- Wheel of the third reduction in a steering servo, fixed on a pinion that it drives with 0.9 N m at stall. z = 0 is the wheel's lower face.
- That pinion has 11 teeth, module 0.7, shift +0.4. Their tips are ground to 8.83 mm from z −0.3 to 1.2, and turned to 7.9 mm from there to 3.1.
- Driving pinion: 11 teeth, module 0.5, 20 degrees, shift +0.4, centres 13.0 mm, full teeth from z −0.7 to 3.1; below them a hub 13.6 mm across. Reduction 3.7 to 1; backlash 0.04 mm at most.
- Neighbours: a 9 mm shaft, 15.4 mm from the axis; a gear that ends at z −0.6; a housing boss from z 3.4.
- Greased, up to 240 rpm, both ways.
- 20,000 needed yearly.

The ratio calls for 41 teeth. With a shift of −0.4, to balance the pinion, the wheel is 21.1 mm across, and passes the neighbouring shaft by 15.4 − 4.5 − 10.55 = 0.35 mm.

At 0.9 N m the flank force is 93 N. On a 3 mm face the pressure is about 1,230 MPa, so the wheel is case-hardened.

Hardening distorts a broached hole, and a hole that runs out would use up the small backlash. Two features therefore share the joint. A land of 8.8 mm, 1.2 mm deep, is ground after hardening; it is 0.03 mm tight on the pinion's ground tips and centres the wheel. The broached star above it is left 0.02 mm loose and only keys the wheel against turning.

The teeth are hobbed on the broached hole before hardening.

The part in CadQuery (millimetres):

```python
"""Third wheel."""

import math
import cadquery as cq

PRESSURE_ANGLE = 20


class Gear:
    def __init__(
        self,
        module,
        teeth,
        shift,
        thinning=0.04,  # of each tooth: half the backlash
    ):
        self.module = module
        self.teeth = teeth
        self.shift = shift
        self.thinning = thinning

    @property
    def tip(self):
        return round(self.module * (self.teeth + 2 + 2 * self.shift), 3)

    @property
    def root(self):
        return round(self.module * (self.teeth - 2.5 + 2 * self.shift), 3)

    @property
    def pilot(self):
        """The smallest diameter of a hub that sits on these teeth: it clears their root fillets."""
        return round(self.root + 0.6 * self.module, 1)


WHEEL_3 = Gear(0.5, 41, -0.4, 0.02)
PINION_3 = Gear(0.7, 11, 0.4, 0.02)
GEAR_EDGE = 0.15
SEAT_3_D = 8.0
WHEEL_3_H = 3.0
LAND_D = 8.8
LAND_H = 1.2
KEY_PLAY = 0.02


def polar(r, degrees):
    return r * math.cos(math.radians(degrees)), r * math.sin(math.radians(degrees))


def half_section(*points):
    """A closed (radius, z) outline, to be revolved about Z."""
    return cq.Workplane("XZ").polyline(points).close()


def chamfered_ring(bore, outside, height, edge=GEAR_EDGE):
    r0, r1 = bore / 2, outside / 2
    inner = [(r0 + edge, height), (r0, height - edge), (r0, edge), (r0 + edge, 0)]
    return half_section(*inner, (r1 - edge, 0), (r1, edge), (r1, height - edge), (r1 - edge, height))


def star(gear, outside):
    """The outline of involute teeth that end at that diameter. A tooth stands on +X."""
    angle, pitch_r, step = math.radians(PRESSURE_ANGLE), gear.module * gear.teeth / 2, 360 / gear.teeth
    base_r, root_r, tip_r = pitch_r * math.cos(angle), gear.root / 2, outside / 2
    involute = lambda a: math.tan(a) - a
    at_base = (math.pi / 2 + 2 * gear.shift * math.tan(angle) - gear.thinning / gear.module) / gear.teeth + involute(angle)
    half = lambda r: math.degrees(at_base - involute(math.acos(min(base_r / r, 1))))
    radii = [base_r + (tip_r - base_r) * share for share in (0, 0.12, 0.35, 0.65, 1)]
    outline = cq.Workplane("XY").moveTo(*polar(root_r, -half(base_r)))
    for k in range(gear.teeth):
        middle = k * step
        outline = (
            outline.lineTo(*polar(base_r, middle - half(base_r)))
            .spline([polar(r, middle - half(r)) for r in radii[1:]], includeCurrent=True)
            .threePointArc(polar(tip_r, middle), polar(tip_r, middle + half(tip_r)))
            .spline([polar(r, middle + half(r)) for r in radii[-2::-1]], includeCurrent=True)
            .lineTo(*polar(root_r, middle + half(base_r)))
            .threePointArc(polar(root_r, middle + step / 2), polar(root_r, middle + step - half(base_r)))
        )
    return outline.close()


def tooth_gaps(gear, height):
    """What the hob takes from a blank: all between the teeth and a circle round them."""
    teeth = star(gear, gear.tip + 0.04).extrude(height)
    return cq.Workplane("XY").circle(gear.tip / 2 + 1).extrude(height).cut(teeth)


def seat_hole(pinion, seat_d, grip):
    """A wheel's broached hole: the form of its pinion's turned-down teeth, so much tighter on their flanks."""
    return star(Gear(pinion.module, pinion.teeth, pinion.shift, pinion.thinning + grip), seat_d)


land = half_section(
    (0, 0), (LAND_D / 2 + GEAR_EDGE, 0), (LAND_D / 2, GEAR_EDGE), (LAND_D / 2, LAND_H), (0, LAND_H)
).revolve()

wheel = (
    chamfered_ring(PINION_3.pilot, WHEEL_3.tip, WHEEL_3_H)
    .revolve()
    .cut(land)
    .cut(tooth_gaps(WHEEL_3, WHEEL_3_H))
    .cut(seat_hole(PINION_3, SEAT_3_D, -KEY_PLAY).extrude(WHEEL_3_H))
)

result = wheel
```
